Six gold-plated pins bring 24 V from a robot to its docked tool and the tool's signals back, and an insulating piece must surround them and press their circuit board into its seat. All sizes are from the centre of the row. The pins are 1.9 mm in diameter at a pitch of 2.85 mm, soldered to the board, and stand 4.9 mm above it; the robot's spring contacts need them 1.4 mm proud. The aluminium block has a round-ended pocket of 31.2 x 8.6 mm, with the board's front 3.5 mm deep and M2 threads at x ±11.3 behind it. The robot's connector needs a recess at the top edge, 19 mm wide, 0.9 high and 2 deep, and a 1.2 mm notch at the lower edge, at x -5.7. Coolant mist is about, and 300 are needed a year.

Insulation, coolant and small clean holes point to acetal. At 300 a year a mould would not pay, so the piece is milled from black strip.

It is 31 x 8.4 mm with round ends, 0.1 mm clear of the pocket all round. At 3.5 mm thick it ends flush with the block and leaves the pins 1.4 mm proud. The six holes are 2.1 mm, 0.2 mm over the pins, so that small soldering errors do not load the joints. That still leaves 0.75 mm of plastic between neighbours. Coolant would creep through the gaps round insert and pins, so the board is lacquered and the insert bedded in silicone.

Two M2 screws at x ±11.3 clamp insert and board together. Their 4.4 mm counterbores are 2.2 mm deep: the 2 mm heads lie below the face, away from the robot's connector, and 1.3 mm of acetal carries them.

The wide recess above and the narrow notch below differ, so the connector fits one way round only. Both are 2 mm deep and do not open the rear face to the board.

CAD program (CadQuery, mm):

```python
"""Contact insert."""

import cadquery as cq

CLEARANCE = {2: 2.2, 2.5: 2.9, 4: 4.5, 5: 5.5, 6: 6.6, 8: 9}
COUNTERBORE = {2: 4.4, 4: 8, 5: 9.5, 6: 11, 8: 14}
INSERT_L = 31
INSERT_H = 8.4
INSERT_SCREW_X = 11.3
INSERT_T = 3.5
INSERT_SEAT = 2.2
KEY_L, KEY_H, KEY_DEPTH, NOTCH_W, NOTCH_H = 19, 0.9, 2, 1.2, 1.2
CONTACTS = 6
CONTACT_PITCH = 2.85
CONTACT_HOLE = 2.1
CONTACT_X = [(k - (CONTACTS - 1) / 2) * CONTACT_PITCH for k in range(CONTACTS)]
NOTCH_X = (CONTACT_X[0] + CONTACT_X[1]) / 2

# a long key at the top and a notch below give the polarity
key = (
    cq.Workplane("XY")
    .center(0, INSERT_H / 2)
    .rect(KEY_L, 2 * KEY_H)
    .extrude(-KEY_DEPTH)
    .edges("|Z")
    .fillet(NOTCH_W / 2)
)
notch = (
    cq.Workplane("XY")
    .center(NOTCH_X, -INSERT_H / 2)
    .slot2D(2 * NOTCH_H, NOTCH_W, 90)
    .extrude(-KEY_DEPTH)
)

result = (
    cq.Workplane("XY")
    .slot2D(INSERT_L, INSERT_H)
    .extrude(-INSERT_T)
    .cut(key)
    .cut(notch)
    .pushPoints([(x, 0) for x in CONTACT_X])
    .hole(CONTACT_HOLE)
    .pushPoints([(-INSERT_SCREW_X, 0), (INSERT_SCREW_X, 0)])
    .cboreHole(CLEARANCE[2], COUNTERBORE[2], INSERT_SEAT)
)
```
